This piece joins a robot arm's column to the bearing of its upright first axis, under up to 74 N m of bending and 57 N m of twist. Measured up from the bearing's top face, the inner ring (60 mm bore) reaches 13 mm down, a torque sensor's pilot fills its last 2 mm and has six M3 threads on a 52 mm circle, a potentiometer's wiper ring (76 by 86 mm) needs a face looking down at 5 mm, and screw heads stand round it outside 91 mm diameter up to 7 mm. Two column plates stand 77 mm apart with M4 holes 18 mm either side of the axis at 22 and 50 mm and 4 mm dowels on the centre line at 21 and 51 mm, a warm circuit board lies on a 1 mm insulating pad, whose seat is 33 mm from the axis, with M2.5 screws 44 mm apart at 33 mm, leads come up the middle, and twelve are needed a year.

The foot has to be a bearing journal below and a square box above, so I turn and mill it in one piece from 7075, with no joint between them.

The spigot is 60.01 mm, a light press in the inner ring. Its 44 mm bore leaves an 8 mm wall, enough for the six M3 screws that come down from inside and pull the sensor up. An 89 mm flange carries the wiper and passes inside the ring of screw heads.

Above it the box measures 66 by 77 mm outside and is open at the top, for screwdriver and leads. The walls under the column plates are 6 mm thick, because they hold threads and dowels. Half the bending, 37 N m, on dowels 30 mm apart gives 1.2 kN each. The twist, 57 N m across 77 mm, adds 0.74 kN a plate, or 0.37 kN a dowel. The worst seat, 4 by 6 mm, so carries 1.6 kN, or about 67 MPa, which 7075 bears easily. The other two walls are 3.5 mm. One takes the board's screws and its heat.

CAD program (CadQuery, mm):

```python
"""Column foot. Heights count from the shoulder's centre, so the bearing's top face lies at z = -240."""

import cadquery as cq

EDGE = 0.3
DOWEL_SEAT = 3.97
SNUG = 0.01
CLEAR = {2: 2.4, 2.5: 2.9, 3: 3.4, 4: 4.5, 5: 5.5, 6: 6.6, 8: 9}
BEARINGS = {  # bore, outside, width, grams
    "MR105": (5, 10, 4, 1.2), "685": (5, 11, 5, 1.9), "618-8": (8, 16, 4, 3), "6700": (10, 15, 4, 1.9), "6801": (12, 21, 5, 6), "63801": (12, 21, 7, 8.5), "6702": (15, 21, 4, 3.6), "6802": (15, 24, 5, 7),
    "6704": (20, 27, 4, 6), "6804": (20, 32, 7, 18), "F6804": (20, 32, 7, 20), "NKI 20": (20, 32, 16, 49), "6710": (50, 62, 6, 34), "CRB 25": (25, 41, 8, 50), "CRB 60": (60, 90, 13, 300),
}
FLANGE_T = 3
POTS = {"Column": (76, 88), "Joint": (46, 56), "Roll": (23, 35), "Wrist": (38, 46)}  # ring potentiometers: bore, outside
POT_STACK = 2
PLATE_IN = 38.5
BAND_TOP = -240
BASE_SENSOR_TOP = BAND_TOP - 13
BASE_SENSOR_CIRCLE = 52
BASE_PILOT = 2
FOOT_TOP, FOOT_FLOOR, FOOT_BOTTOM, FOOT_HALF = -182, -228.5, -232, 33
FOOT_SCREWS, FOOT_DOWELS = [(x, z) for x in (-18, 18) for z in (-190, -218)], [(0, -189), (0, -219)]
BOARD_HOLES = [(-22, 0), (22, 0)]


def disc(d, start, end):
    """A round piece about the column's axis, from one height up to another."""
    return cq.Workplane("XY", origin=(0, 0, start)).circle(d / 2).extrude(end - start)


def rounded_block(length, width, radius, start, end):
    """A block with rounded upright edges, from one height up to another."""
    return (
        cq.Workplane("XY", origin=(0, 0, start))
        .box(length, width, end - start, centered=(True, True, False))
        .edges("|Z")
        .fillet(radius)
    )


spigot = BEARINGS["CRB 60"][0]
spigot_end = BASE_SENSOR_TOP + BASE_PILOT

foot = (
    disc(spigot + 8, BAND_TOP, FOOT_BOTTOM).faces("<Z").edges().chamfer(EDGE)
    .union(disc(spigot + SNUG, spigot_end, BAND_TOP).faces("<Z").edges().chamfer(EDGE))
    .union(disc(POTS["Column"][1] + 1, BAND_TOP + FLANGE_T + POT_STACK, FOOT_BOTTOM))
    .union(rounded_block(2 * FOOT_HALF, 2 * PLATE_IN, 6, FOOT_BOTTOM, FOOT_TOP))
    .cut(rounded_block(2 * FOOT_HALF - 7, 2 * PLATE_IN - 12, 9, FOOT_FLOOR, FOOT_TOP))
)

# the bore, with its lower rim chamfered
foot = (
    foot.cut(disc(44, spigot_end, FOOT_FLOOR))
    .faces("<Z")
    .edges(cq.selectors.RadiusNthSelector(0))
    .chamfer(EDGE)
)

# screws down into the base
foot = foot.cut(
    cq.Workplane("XY", origin=(0, 0, FOOT_FLOOR))
    .polarArray(BASE_SENSOR_CIRCLE / 2, 0, 360, 6)
    .circle(CLEAR[3] / 2)
    .extrude(BASE_SENSOR_TOP - FOOT_FLOOR)
)

# screws and dowels through both side walls
foot = foot.cut(cq.Workplane("XZ").pushPoints(FOOT_SCREWS).circle(4 / 2).extrude(PLATE_IN, both=True))
foot = foot.cut(cq.Workplane("XZ").pushPoints(FOOT_DOWELS).circle(DOWEL_SEAT / 2).extrude(PLATE_IN, both=True))

# board screws through the front wall
foot = foot.cut(
    cq.Workplane("YZ", origin=(FOOT_HALF, 0, (FOOT_TOP + FOOT_BOTTOM) / 2))
    .pushPoints(BOARD_HOLES)
    .circle(2.5 / 2)
    .extrude(-8)
)

result = foot
```
